Fixed half of a drawer slide that carries a server in a rack; 100,000 a year, dry indoor air. Lengths run from its front end, heights from the server's side, in mm.

- Two rows of 4 mm balls run in it, row centres 28.6 apart at height 4.8; up to 190 N on one ball.
- Brackets lie on its back at height 11. M4 clinch nuts (hole 5.4) sit at 33, 121, 514, 572, 594 and 652.
- Drawn out, a 1 mm spring leaf on the moving half must be caught both ways. Its top is at height 6.2; its notch runs from 3.1 to 16.3, with a neck 12 wide between wings 20 wide. A pull may reach 1.6 kN.
- A plastic guide, which may have openings, lines the first 20 and must be held lengthways.
- Shut, the moving half's rear end, 23.9 wide, lies at 665.8 against a 6 mm rubber pad carried here.
- Ball cage and guide go in from the front.

The balls need two continuous raceways, so this is one rolled section of 1.2 mm S355, punched in the coil and zinc plated. The raceways have a radius of 2.05 mm for balls of 2 mm radius, and the section comes out 35 mm wide.

Two stops are bent down from the web at the mouth, in the leaf's notches. They are 12 mm long, so that a blow doesn't twist them, and hang to height 4.4, below the leaf. The rear edge is undercut by 5°, which keeps a pull from drawing the leaf off. The contact is 2 × 1.2 × 1 = 2.4 mm², so 1.6 kN marks the steel.

The same stops pass through the guide and hold it. They can only be bent once cage and guide are in.

A third stop closes the rear, its face at 671.8. It is 23.4 mm wide, to stand behind the moving half's legs, and barbed to keep the rubber on. An oblong hole at 54 and a round one at 144 complete the punching.

The part in FreeCAD (millimetres):

```python
"""Outer member."""

import FreeCAD as App
import Part
from FreeCAD import Vector
from math import copysign, cos, radians, sin, tan

RACK_DEPTH, SLIDE_H = 722, 11
OBLONG_Y, OBLONG_L, HOLE_Y, HOLE_D = 75, 10, 165, 4.5
SLOT_Y = 36
SLOT_PITCH = 80
NUT_HOLE = 5.4
SHOULDER_D = 6
FRONT_SCREWS, SHORTEN = (54, 142), 10
REAR_SCREWS = [RACK_DEPTH - SLOT_Y - SHOULDER_D / 2 - SHORTEN - i * SLOT_PITCH for i in (0, 1)]
SPARE_NUTS = [y - 58 for y in REAR_SCREWS]  # for the depths at which the others lie between two slots
NUTS = (*FRONT_SCREWS, *REAR_SCREWS, *SPARE_NUTS)
MEMBER_T, TAB_R, TAB_GAP, OUTER_Y, OUTER_L, OUTER_SLOPE, OUTER_R = 1.2, 1.2, 1.3, 21, 680, 55, 2
STOP_Y, STOP_L, STOP_X, STOP_Z, STOP_TOE_Z, LEAD_L, HEEL_ANGLE = 4, 12, 9.5, 4.4, 4.8, 10.5, 5  # two stops at the mouth, long enough not to twist
END_STOP_W, END_STOP_Z, BARB_W, BARB_L = 23.4, 2, 0.4, 4.5  # wide enough to stand behind the inner member's legs
BALL_D, BALL_X, BALL_Z, RACE_R, PRELOAD = 4, 14.3, 4.8, 2.05, 0.01  # the preload is set by the choice of the balls' gauge


def channel(t, r, slope, race_r, wrap, lip, height):
    """Half a channel whose second bend lies round a row of balls: outside it for a positive wrap, inside it for a negative one."""
    shift = RACE_R - BALL_D / 2 + PRELOAD
    centre, step = (BALL_X - shift, race_r - r) if wrap > 0 else (BALL_X + shift, -(race_r + r + t))
    a = radians(slope)
    flank = (height - t - r - step * cos(a)) / sin(a)
    return [(centre - flank * cos(a) + step * sin(a), slope, r), (flank, wrap, race_r), (lip, 0, 0)]


def developed(t, steps):
    """The length of a section along its middle plane."""
    return sum(straight + radians(abs(angle)) * (radius + t / 2) for straight, angle, radius in steps)


OUTER_STEPS = channel(MEMBER_T, OUTER_R, OUTER_SLOPE, RACE_R, 75, 1.3, SLIDE_H - BALL_Z)
STOP_STEPS = [(0, -90, TAB_R)]
BLADE_Z = SLIDE_H - MEMBER_T - TAB_R
STOP_H, END_STOP_H, RAKE = BLADE_Z - STOP_Z, BLADE_Z - END_STOP_Z, tan(radians(HEEL_ANGLE))
HEEL_L = STOP_L + RAKE * STOP_H
STOP_BLADE = [(0, 0), (0, STOP_TOE_Z - BLADE_Z), (LEAD_L, -STOP_H), (HEEL_L, -STOP_H), (STOP_L, 0)]
END_BLADE = [(END_STOP_W / 2, 0), (END_STOP_W / 2, BARB_L - END_STOP_H), (END_STOP_W / 2 + BARB_W, BARB_L - END_STOP_H), (END_STOP_W / 2, -END_STOP_H)]
END_STOP_Y = OUTER_L - developed(MEMBER_T, STOP_STEPS) - END_STOP_H
SPARE_HOLES = [(OBLONG_Y, OBLONG_L, HOLE_D), (HOLE_Y, HOLE_D, HOLE_D)]
NUT_HOLES = [(y, NUT_HOLE, NUT_HOLE) for y in NUTS]
OUTER_HOLES = [(y - OUTER_Y, length, w) for y, length, w in SPARE_HOLES + NUT_HOLES]


def strip(origin, x_dir, y_dir, t, steps):
    """The section of a bent sheet whose middle plane leaves the origin along x; a positive bend turns toward y."""

    def beside(station, offset):
        x, y, heading = station
        return x - offset * sin(heading), y + offset * cos(heading)

    def point(station, offset):
        x, y = beside(station, offset)
        return origin + x_dir * x + y_dir * y

    start = at = (0, 0, 0)
    legs = []
    for straight, angle, radius in steps:
        if straight:
            x, y, heading = at
            end = (x + straight * cos(heading), y + straight * sin(heading), heading)
            legs.append((at, None, end))
            at = end
        if angle:
            r, heading = copysign(radius + t / 2, angle), at[2]
            x, y = beside(at, r)  # the centre of the bend
            middle, end = [(x + r * sin(a), y - r * cos(a), a) for a in (heading + radians(angle) / 2, heading + radians(angle))]
            legs.append((at, middle, end))
            at = end

    there = [(-t / 2, middle, end) for _, middle, end in legs]
    back = [(t / 2, middle, begin) for begin, middle, _ in legs[::-1]]
    edges, last = [], point(start, -t / 2)
    for offset, middle, end in [*there, (t / 2, None, at), *back, (-t / 2, None, start)]:
        to = point(end, offset)
        if middle:
            edges.append(Part.Arc(last, point(middle, offset), to).toShape())
        else:
            edges.append(Part.LineSegment(last, to).toShape())
        last = to
    return Part.Face(Part.Wire(edges))


def hole(y, length, w, z, depth):
    """A round hole, or one that is oblong along y, upward from z."""
    r, s = w / 2, (length - w) / 2
    if s <= 0:
        return Part.makeCylinder(r, depth, Vector(0, y, z))
    a, b = Vector(r, y - s, z), Vector(r, y + s, z)
    c, d = Vector(-r, y + s, z), Vector(-r, y - s, z)
    outline = Part.Wire([
        Part.LineSegment(a, b).toShape(),
        Part.Arc(b, Vector(0, y + s + r, z), c).toShape(),
        Part.LineSegment(c, d).toShape(),
        Part.Arc(d, Vector(0, y - s - r, z), a).toShape(),
    ])
    return Part.Face(outline).extrude(Vector(0, 0, depth))


def mirrored(half):
    """The corners of an outline that is symmetric in x."""
    return [*half, *[(-x, y) for x, y in half[::-1]]]


def plate(corners, thickness):
    return Part.Face(Part.makePolygon([*corners, corners[0]])).extrude(thickness)


t, middle = MEMBER_T, SLIDE_H - MEMBER_T / 2
X, Y, Z = Vector(1, 0, 0), Vector(0, 1, 0), Vector(0, 0, 1)

half = strip(Vector(0, 0, middle), X, -Z, t, OUTER_STEPS).extrude(Y * END_STOP_Y)
member = half.fuse(half.mirror(Vector(0, 0, 0), X)).removeSplitter()

openings = [hole(y, length, w, SLIDE_H - t, t) for y, length, w in OUTER_HOLES]
openings.append(Part.makeBox(2 * STOP_X, HEEL_L + 2 * TAB_GAP, t, Vector(-STOP_X, STOP_Y - TAB_GAP, SLIDE_H - t)))
member = member.cut(openings)

# they catch the leaf, and hang through the guide to hold it
stop_tab = strip(Vector(-STOP_X, STOP_Y, middle), X, Z, t, STOP_STEPS).extrude(Y * STOP_L)
stop_blade = plate([Vector(-(STOP_X - TAB_R), STOP_Y + y, BLADE_Z + z) for y, z in STOP_BLADE], X * t)
stop = stop_tab.fuse(stop_blade)
member = member.fuse([stop, stop.mirror(Vector(0, 0, 0), X)])

end_tab = strip(Vector(-END_STOP_W / 2, END_STOP_Y, middle), Y, Z, t, STOP_STEPS).extrude(X * END_STOP_W)
end_blade = plate([Vector(x, END_STOP_Y + TAB_R, BLADE_Z + z) for x, z in mirrored(END_BLADE)], Y * t)
member = member.fuse([end_tab, end_blade]).removeSplitter()

result = member
Part.show(result)
```
